- Keeps rain out of the electronics bay under a bolted deck, 554 x 1047 mm.
- Datum: x from the centre line, y back from the deck's front edge.
- It lies on steel that is level all round: cross members 40 mm wide centred at y = 17, 512 and 1007, ledges at x = 260 to 280, and a rear tube at y = 1027 to 1047 whose outer corner is rounded by 3 mm.
- Nine M8 bolts at x = 0 and ±240, on the cross members' middle lines. Each has a steel washer, 21 mm across and 4 mm thick, that sets the gap under the deck.
- Stiffeners under the deck hang into both openings. They fill 506 x 440 mm in the middle of each.
- The deck comes off for service and goes back on the same seal.
- 30 a year.

The washers fix the gap at 4 mm, so the seal has to be thicker than that and recover each time the deck comes off. I choose closed-cell EPDM sponge, 6 mm thick. It is squeezed by a third, which takes up small unevenness in the welded frame, and its closed cells don't soak up water.

It is laser-cut in one piece, so there are no joints to leak at the corners. Two windows, 520 x 455 mm, clear the stiffeners. What remains is a band 17 mm wide on the ledges and 40 mm on the middle cross member, closed round each opening.

Nine 21 mm holes hold the washers in place while the deck is lowered. The seal is 1044 mm long, 3 mm shorter than the deck, because the rear tube's rounded corner gives it nothing to press on there. It is glued to the frame, so that it stays put when the deck is lifted.

The part in CadQuery (millimetres):

```python
"""Deck seal."""

import cadquery as cq

TUBE = 20
TUBE_R = 3
FRAME_W = 600
FRAME_L = 1500
INNER_W = FRAME_W - 2 * TUBE
ANGLE = 40
DECK_W = 554
DECK_FRONT = 453
DECK_L = FRAME_L - DECK_FRONT
DECK_BOLT_XS = (-240, 0, 240)
DECK_BOLT_YS = (470, 965, 1460)
BAY_L = DECK_BOLT_YS[1] - DECK_BOLT_YS[0] - ANGLE
BAY_YS = [(a + b) / 2 for a, b in zip(DECK_BOLT_YS, DECK_BOLT_YS[1:])]
LEDGE_W = 20
SEAL_T = 6
DECK_WASHER_D = 21
DECK_HOLES = [(x, y - DECK_FRONT) for x in DECK_BOLT_XS for y in DECK_BOLT_YS]

result = (
    cq.Workplane("XY")
    .box(DECK_W, DECK_L - TUBE_R, SEAL_T, centered=(True, False, False))
    .pushPoints([(0, y - DECK_FRONT) for y in BAY_YS])
    .rect(INNER_W - 2 * LEDGE_W, BAY_L)
    .cutThruAll()
    .edges("|Z and (not <X) and (not >X)")
    .fillet(3)
    .pushPoints(DECK_HOLES)
    .circle(DECK_WASHER_D / 2)
    .cutThruAll()
)
```
